A thrust fan of about 17 kg sits in a round stainless drum, 600 mm across and 200 mm deep with its axis horizontal, beside a painting cradle. This part joins the drum to a flat vertical plate on the cradle, 140 x 150 mm, whose face lies 322.7 mm from the drum's axis and has four 9 mm holes, 90 mm apart along the drum's axis and 84 mm apart in height. Inside the drum, two arms of the motor mount meet the wall 73 mm above and below the axis. Guard bands cover the last 14 mm at each end of the drum. Thrust is 50 N either way; allow three times the weight for bumps in transport. 120 a year, in rain and overspray.

The drum is thin, so the load should enter where the motor arms brace it from inside. A U-shaped bracket does that: its two flanges stand 150 mm apart over their outsides and land on the drum opposite the arms. It is laser cut from 4.76 mm stainless 304, which welds to the drum without a change of metal, and folded with a 6 mm inside radius.

The flanges are 30.9 mm deep, which brings their inner edges within 0.05 mm of the drum for welding. At 140 mm wide the bracket stays clear of both guard bands.

The weight makes 170 N x 0.323 m = 55 N m, or 380 N in each flange. The base bends at the bolt line with about 25 MPa, 75 with bumps. Four 9 mm holes take M8 screws.

The model, in FreeCAD:

```python
"""Fan bracket. The origin is the middle of the face that meets the plate; X runs along the drum's axis, Y upward and Z toward the drum."""

import math
import FreeCAD as App
import Part
from FreeCAD import Vector

SIDES = (-1, 1)
STRONG = 4.76
PLATE = 6.35
CLEARANCE = {3: 3.4, 4: 4.5, 5: 5.5, 6: 6.6, 8: 9, 10: 11, 12: 13.5, 16: 17.5, 20: 20.5, 22: 22.5}
HALF_LENGTH = 1025
FAN_X = 1354
DRUM_RADIUS = 300
FAN_BOLTS = [(45 * i, 42 * j) for i in SIDES for j in SIDES]
FAN_BRACKET = (140, 150)


def rounded_block(length, half, bottom, top, radius):
    """A block centred on X and Y, with its two lower edges along X rounded."""
    block = Part.makeBox(length, 2 * half, top - bottom, Vector(-length / 2, -half, bottom))
    edges = [e for e in block.Edges
             if abs(e.CenterOfMass.x) < 1e-4 and abs(e.CenterOfMass.z - bottom) < 1e-4]
    return block.makeFillet(radius, edges)


def holes(diameter, points, z, depth):
    return [Part.makeCylinder(diameter / 2, depth, Vector(x, y, z - depth)) for x, y in points]


width, half = FAN_BRACKET[0], FAN_BRACKET[1] / 2
reach = FAN_X - HALF_LENGTH - PLATE - math.sqrt(DRUM_RADIUS**2 - (half - STRONG) ** 2) - 0.05

outside = rounded_block(width, half, 0, reach, 6 + STRONG)
inside = rounded_block(width + 2, half - STRONG, STRONG, reach + 1, 6)
piece = outside.cut(inside)
piece = piece.cut(holes(CLEARANCE[8], FAN_BOLTS, STRONG, STRONG))

result = piece.removeSplitter()
Part.show(result)
```
